A hose boom turns endlessly on this fixed part, which also passes 3.6 l/min of water at up to 6 bar and takes a 160 N m moment when someone leans on the boom. Heights are from the aluminium foot's top face: the foot has an M20 × 1.5 thread to 15.5 mm deep, with a 21.1 mm recess 3 mm deep for a 17.5 × 2 O-ring; two bearings of 25 mm bore and 7 mm width start at 8 and 85 mm and must slide on by hand; and a turning brass cap has a 12 mm bore from 102 to 137 mm, fed from the side at 131 mm and sealed by two 9 × 1.5 O-rings. We need 200 a year for outdoor use.

Water inside and seals outside call for 304, turned from bar. The moment reaches its full value at the lower bearing, where a 25 mm shaft with a 10 mm bore sees about 107 MPa. The flange below presses on the foot 15 mm from the axis at its flats, so the thread sees a pull of up to 160 N m / 15 mm = 10.7 kN. A hexagon of 30 mm across flats is milled on the flange for a ring spanner.

The bearing seats are 24.98 mm, so the rings slide on; the shaft between them is relieved to 24.6 mm. A circlip groove above the upper seat keeps the boom on.

The nose is 11.92 mm across and carries two O-ring grooves. It ends at 122 mm, below the cap's side port. A 6 mm bore leaves 1.8 mm of wall under the grooves, and the water runs there at 2.1 m/s. I widen the bore to 10 mm below 76 mm, which leaves the small drill just 46 mm to go.

The model, in CadQuery:

```python
"""Spindle."""

import math
import cadquery as cq

LEAD_IN = 0.5
SLIP = 0.02  # the play of a bearing ring that slides into place: one ring of each bearing is tight, never both
SWIVEL_BEARINGS = (8, 85)  # above the foot
SPINDLE_TIP = 13
SPINDLE_FLANGE, SPINDLE_FLATS, SPINDLE_HEX_H, SPINDLE_NOSE, SPINDLE_TOP, SPINDLE_BORE = 34, 30, 7, 12, 122, 6
O_RINGS = (108, 115)


def thread_end(d, z0, z1, pitch):
    """Profile of a male thread from its tip z0 to the shoulder z1, with chamfer and relief."""
    way = math.copysign(1, z1 - z0)
    root = round(d / 2 - 0.7 * pitch, 2)
    return [(root, z0), (d / 2, z0 + way * (d / 2 - root)), (d / 2, z1 - way * 2 * pitch), (root, z1 - way * 2 * pitch), (root, z1)]


def clip_groove(d, z):
    """Profile of a DIN 471 groove that begins at z."""
    floor, width = CIRCLIPS[d][0] / 2, CIRCLIPS[d][1] + 0.1
    return [(floor, z), (floor, z + width)]


def nose(r, root, tip):
    """Profile of a shaft's chamfered tip, seen from its root."""
    return [(r, tip + math.copysign(LEAD_IN, root - tip)), (r - LEAD_IN, tip)]


CIRCLIPS = {25: (23.9, 1.2, 4.4)}  # DIN 471: groove, thickness, lug
O_RING_FLOOR, SPINDLE_NECK, SPINDLE_WAY, SPINDLE_STEP = 4.8, SWIVEL_BEARINGS[1] + 11, 10, 76
SPINDLE_SEAT_R = (25 - SLIP) / 2  # g6: the hub, with its bearings pressed in, slides on by hand
SPINDLE_NOSE_R = SPINDLE_NOSE / 2 - 0.04
SPINDLE = [
    (SPINDLE_BORE / 2, SPINDLE_STEP + 1.2),
    (SPINDLE_WAY / 2, SPINDLE_STEP),
    (SPINDLE_WAY / 2, -SPINDLE_TIP),
    *thread_end(20, -SPINDLE_TIP, 0, 1.5),
    (SPINDLE_FLANGE / 2, 0),
    *nose(SPINDLE_FLANGE / 2, 0, SPINDLE_HEX_H),
    (14, SPINDLE_HEX_H),
    (14, SWIVEL_BEARINGS[0]),
    (SPINDLE_SEAT_R, SWIVEL_BEARINGS[0]),
    (SPINDLE_SEAT_R, SWIVEL_BEARINGS[0] + 9),
    (12.3, SWIVEL_BEARINGS[0] + 9),
    (12.3, SWIVEL_BEARINGS[1] - 2),
    (SPINDLE_SEAT_R, SWIVEL_BEARINGS[1] - 2),
    (SPINDLE_SEAT_R, SWIVEL_BEARINGS[1] + 7),
    *clip_groove(25, SWIVEL_BEARINGS[1] + 7),
    (SPINDLE_SEAT_R, SWIVEL_BEARINGS[1] + 8.3),
    *nose(SPINDLE_SEAT_R, 0, SPINDLE_NECK),
    (SPINDLE_NOSE_R, SPINDLE_NECK),
    *[p for z in O_RINGS for p in ((SPINDLE_NOSE_R, z - 1), (O_RING_FLOOR, z - 1), (O_RING_FLOOR, z + 1), (SPINDLE_NOSE_R, z + 1))],
    *nose(SPINDLE_NOSE_R, 0, SPINDLE_TOP),
    (SPINDLE_BORE / 2, SPINDLE_TOP),
]

spindle = cq.Workplane("XZ").polyline(SPINDLE).close().revolve(360, (0, 0), (0, 1))

# a hexagon for a ring spanner, which drops over the spindle before the hub goes on
around_hexagon = (
    cq.Workplane("XY")
    .circle(SPINDLE_FLANGE)
    .polygon(6, SPINDLE_FLATS / math.cos(math.pi / 6))
    .extrude(SPINDLE_HEX_H)
)

result = spindle.cut(around_hexagon)
```
